On top of an outer-rotor drone motor, this part joins magnet ring, shaft and propeller. Let z = 0 be the top of the magnet ring, 96 mm outside and 91 mm inside, whose magnets begin 3.3 mm down. The windings reach z = 0 between 62 and 81 mm diameter; the 85 mm stator ends at z = -2.5. A shaft with a 12.04 mm seat is pressed in from above, its head resting at z = 9. There the propeller hub also sits, held by four M4 screws on a 23 mm circle. A spring washer, 12.8 to 15.6 mm across, must be pressed down at z = -6.1. The propeller pulls 150 N and takes 5 N m at 4,500 rpm. The windings need air drawn up past them, in spray. The yearly need is 800.

Magnets that run out of true would shake the whole aircraft, so the ring's seat and the shaft's bore have to be concentric. I turn both in one chucking, from 6061-T6.

A 90.9 mm spigot, 3 mm deep, centres the ring and stops short of the magnets. Its 0.1 mm of play is for the adhesive that holds the ring, and can leave the ring's 190 g up to 0.05 mm off centre, or 9.5 g mm. So each finished rotor is spin-balanced, with epoxy in the cap's recess. The 12 mm bore is 15.1 mm long, and its 16 mm foot presses the spring washer.

Sixteen slots, 13 mm wide, cut the rim. They stay open for 2.5 mm above the ring, so the turning cap throws air out and draws more up through the windings. The posts between them carry the ring.

The crown slopes down toward the edge, and stepped recesses from below follow it, leaving about 1.8 to 3 mm of metal and clearing the windings. In the middle a 32 mm boss remains, which gives the M4 screws 6.5 mm of thread.

The part in CadQuery (millimetres):

```python
"""Bell cap. Its rim is slotted so that it pumps air up through the windings.
The top of the magnet ring, z = 0 in the brief, lies at z = 60 here."""

import math
import cadquery as cq

LEAD_IN = 0.5
BOND = 0.1
SHAFT_D = 12
BEARING_TOP = 53
SHAFT_HEAD = 16
WAVE_HIGH = 0.9
STATOR_D = 85
BELL_D = 96
BELL_BORE = 91
CAP_Z = 57
RING_TOP = 60
VENT_TOP = 62.5
CAP_RIM = 65
CAP_TOP = 69
VENTS = 16
VENT_W = 13
PROP_PCD = 23


def sin(angle):
    return math.sin(math.radians(angle))


def cos(angle):
    return math.cos(math.radians(angle))


def corners(x, y):
    return [(sx * x, sy * y) for sx in (-1, 1) for sy in (-1, 1)]


def turned(profile):
    """Revolves a profile of (diameter, station) points about Z."""
    points = [(d / 2, s) for d, s in profile]
    return cq.Workplane("XZ").polyline(points).close().revolve(360, (0, 0), (0, 1))


PROP_SCREWS = corners(PROP_PCD / 2 * cos(45), PROP_PCD / 2 * sin(45))
CAP_FOOT = BEARING_TOP + WAVE_HIGH
CAP_UNDER = [(SHAFT_HEAD, CAP_FOOT), (SHAFT_HEAD, CAP_Z), (BELL_BORE - 1, CAP_Z), (BELL_BORE - BOND, CAP_Z + 0.5), (BELL_BORE - BOND, RING_TOP), (BELL_D, RING_TOP), (BELL_D, CAP_RIM - 1)]
CAP_OVER = [(BELL_D - 2, CAP_RIM), (44, CAP_TOP)]
CAP_RECESSES = [(STATOR_D + 1, SHAFT_HEAD, VENT_TOP), (STATOR_D + 1, 32, 63.8), (72, 32, 65), (56, 32, 66.2)]  # outside, inside and floor of steps that follow the crown

cap = turned([*CAP_UNDER, *CAP_OVER, (SHAFT_D + 2 * LEAD_IN, CAP_TOP), (SHAFT_D, CAP_TOP - LEAD_IN), (SHAFT_D, CAP_FOOT)])
for outside, inside, floor in CAP_RECESSES:
    cap = cap.cut(
        cq.Workplane("XY", origin=(0, 0, CAP_Z))
        .circle(outside / 2)
        .circle(inside / 2)
        .extrude(floor - CAP_Z)
    )
cap = cap.cut(
    cq.Workplane("XY", origin=(0, 0, CAP_Z))
    .polarArray(BELL_BORE / 2, 0, 360, VENTS)
    .rect(10, VENT_W)
    .extrude(VENT_TOP - CAP_Z)
)
cap = cap.cut(
    cq.Workplane("XY", origin=(0, 0, CAP_FOOT))
    .pushPoints(PROP_SCREWS)
    .circle(4 / 2)
    .extrude(CAP_TOP - CAP_FOOT + 1)
)

result = cap
```
